Two lamps on the circuit board of a toy quadcopter shine up through a hollow black ABS cone. This part closes the cone's top and lets the light out. The cone has a round recess 17.4 mm in diameter, with its seat 0.7 mm below the rim. Inside the seat is a through hole of 15.2 mm. The part carries no load except knocks in a fall and a child's finger, and it must not come loose. It is used indoors, up to 35 °C. We build 50,000 craft a year, one window each, at toy prices.

The window is made of clear polycarbonate. Clear polystyrene is cheap, moulds clear and can be cemented to ABS, but it is too brittle for this part. The window stands above the cone's rim, by 0.3 mm at its edge and 0.6 mm in the middle, so it meets the floor when the craft lands upside down. A knock on a 2 mm spot in the middle would crack polystyrene at about 30 N, and at that force the 60 g craft would need 20 mm to stop after a fall of 1 m. Polycarbonate yields where polystyrene splinters. It is dearer, but a window takes only 0.4 g of it. The cement is a solvent-free acrylic that suits both polycarbonate and ABS, and visible light cures it through the window; a solvent could craze the polycarbonate. Injection moulding, from well-dried granules, gives the disc and its locating ring in one shot.

The rim is 17.2 mm across and the ring below it 15.0 mm, so both have 0.1 mm to spare on each side for cement. The ring is 1.4 mm deep and 1.0 mm thick. It centres the window and adds bonding area inside the hole, where a flat disc would hold by its seat and edge alone.

The disc is 1.0 to 1.2 mm thick, close to the ring, so the part cools evenly. Its top is domed by 0.3 mm. The gate is low on the rim's edge, where the recess hides its mark.

The part in OpenSCAD (millimetres):

```openscad
// Crater window, of clear polycarbonate.

$fn = 96;

SEAT_PLAY = 0.1;  // on each side of a cemented piece
CRATER_R = 8.7;
CRATER_HOLE_R = 7.6;

rim = CRATER_R - SEAT_PLAY;
spigot = CRATER_HOLE_R - SEAT_PLAY;

edge_z = 1.0;  // top of the rim
top_z = 1.3;   // crown of the dome
dome_r = (rim^2 + (top_z - edge_z)^2) / (2 * (top_z - edge_z));
dome_angle = asin(rim / dome_r);
dome_steps = 16;

module window() {
    rotate_extrude()
        polygon(concat(
            [
                [0, 0.2],
                [spigot - 1.0, 0],
                [spigot - 1.0, -1.4],
                [spigot - 0.3, -1.4],
                [spigot, -1.1],
                [spigot, 0],
                [rim, 0],
                [rim, edge_z]
            ],
            // the dome, from the rim up to the axis
            [for (i = [dome_steps - 1 : -1 : 0])
                let (a = dome_angle * i / dome_steps)
                [dome_r * sin(a), top_z - dome_r * (1 - cos(a))]]
        ));
}

window();
```
